- Holds the front lens of one half of a 100 mm binocular, and shades it from dew and stray light.
- Datum: front face of a 15 mm long ring, bore 109.8 mm, which this part must clamp against the barrel behind it.
- Barrel: outside thread M100 x 1, from 5.5 to 13 mm behind the datum.
- Lens: 102 mm diameter, 17.5 mm thick at the edge, 519 g, clear over 100 mm.
- Behind the lens goes a loose spacer, 102 x 100 mm, from 0 to 8 mm long. With no spacer, the lens's rear edge lies 5 mm behind the datum.
- A threaded ring 5 mm long holds the lens from the front, and an O-ring of 1.5 mm cord seals its edge.
- The twin cell's axis comes as near as 117 mm.
- Knocks of 30 g, so 153 N from the lens. Splashes.
- 6,000 a year.

Lens seat and barrel thread must share an axis, so I turn the cell from 6061 tube and cut both in one chucking. Black anodising kills reflections.

Outside it is 115 mm, which leaves 2 mm to its twin. A 109 mm spigot enters the ring, and the shoulder clamps it. The spigot is 14.5 mm long, shorter than the ring, so it cannot bottom on the barrel first.

The lens sits in a 102.1 mm bore against a 1 mm step. Its front edge moves 8 mm with the spacer, so the M104 x 1 thread for the ring is 17 mm long. The O-ring groove lies where the lens's edge covers it with any spacer. It leaves 1.2 mm for the 1.5 mm cord, a squeeze of 20%.

The shade reaches 29 to 37 mm ahead of the lens's edge. It opens from 106 to 112.6 mm and has 16 fine grooves against grazing light. Its thinnest wall, at the first groove, is 0.9 mm.

The part in CadQuery (millimetres):

```python
"""Objective cell. z runs from the front rim of the shade toward the barrel; the brief's datum, the ring's front face, is at z = 49.5."""

import cadquery as cq

LENS_D = 102
LENS_SEAT = 54.5
GLAND_W = 2
GLAND_DEPTH = 1.2
SHIELD_D, SHIELD_L, MOUTH_D, THROAT_D, THROAT_Z = 115, 49.5, 112.6, 106, 21
BAFFLE_COUNT, BAFFLE_Z, BAFFLE_PITCH, BAFFLE_W, BAFFLE_DEPTH = 16, 1.5, 1.2, 0.6, 0.5
SPIGOT_D, CELL_L = 109, 64
RING_THREAD = dict(d=104, pitch=1, start=THROAT_Z, end=38)
CELL_THREAD = dict(d=100, pitch=1, start=LENS_SEAT, end=CELL_L)


def rod(d, z0, z1):
    return cq.Workplane("XY", origin=(0, 0, z0)).circle(d / 2).extrude(z1 - z0)


def baffles():
    """Diameter and front edge of each fine groove in the dew shield."""
    starts = [BAFFLE_Z + k * BAFFLE_PITCH for k in range(BAFFLE_COUNT)]
    return [(MOUTH_D + (THROAT_D - MOUTH_D) * z / THROAT_Z + 2 * BAFFLE_DEPTH, z) for z in starts]


shield = rod(SHIELD_D, 0, SHIELD_L).edges("%CIRCLE").chamfer(0.3)
spigot = rod(SPIGOT_D, SHIELD_L, CELL_L).faces(">Z").edges().chamfer(0.3)
mouth = (
    cq.Workplane("XZ")
    .polyline([(0, 0), (MOUTH_D / 2, 0), (THROAT_D / 2, THROAT_Z), (0, THROAT_Z)])
    .close()
    .revolve(360, (0, 0, 0), (0, 1, 0))
)

cell = shield.union(spigot).cut(mouth)
for d, z in baffles():
    cell = cell.cut(rod(d, z, z + BAFFLE_W))
cell = (
    cell.cut(rod(RING_THREAD["d"], RING_THREAD["start"], RING_THREAD["end"]))
    .cut(rod(LENS_D + 2 * GLAND_DEPTH, RING_THREAD["end"], RING_THREAD["end"] + GLAND_W))
    .cut(rod(LENS_D + 0.1, 0, LENS_SEAT))
    .cut(rod(CELL_THREAD["d"], CELL_THREAD["start"], CELL_THREAD["end"]))
)

result = cell
```
